A 100 A thyristor module loses about 280 W, all of which must pass from its ceramic insulator into a nickel-plated copper baseplate; design the layer that joins the two, centred on the ceramic. The alumina above measures 35 × 43.6 × 0.63 mm, and its upper face carries 0.3 mm copper tracks that cover about 1060 mm², come no nearer than 1 mm to its edges and hold six 8.2 mm square chips of 46 W each, while the baseplate below is flat and reaches past the ceramic on every side. We build 30,000 modules a year, and each is stored at down to −40 °C and then warms up several times a day for ten years, with junctions at up to 125 °C.

The layer is a copper foil, bonded to the ceramic in a furnace and then soldered to the baseplate. I blank it from oxygen-free copper.

Copper shrinks more than alumina as it cools. With tracks on one face only, the ceramic would bow, so the foil has the tracks' 0.3 mm thickness and also stops 1 mm inside the ceramic's edges. That makes it 33 × 41.6 mm, or 1370 mm² against the tracks' 1060 mm². The balance is not exact, but an unbroken sheet leaves no gaps in the path of the heat.

The thickness costs little. Under one chip, before the heat spreads, it adds 46 W × 0.3 mm/(390 W/mK × 67 mm²) = 0.5 K. The corners are rounded to 0.4 mm, which spares the punch a sharp edge.

CAD program (OpenSCAD, mm):

```openscad
// Back foil.

$fn = 96;

CERAMIC_L = 35;
CERAMIC_W = 43.6;
FOIL_T = 0.3;
MARGIN = 1;
FOIL_R = 0.4;
COPPER_X = CERAMIC_L / 2 - MARGIN;
COPPER_Y = CERAMIC_W / 2 - MARGIN;

linear_extrude(FOIL_T)
    offset(r = FOIL_R)
        square([2 * (COPPER_X - FOIL_R), 2 * (COPPER_Y - FOIL_R)], center = true);
```
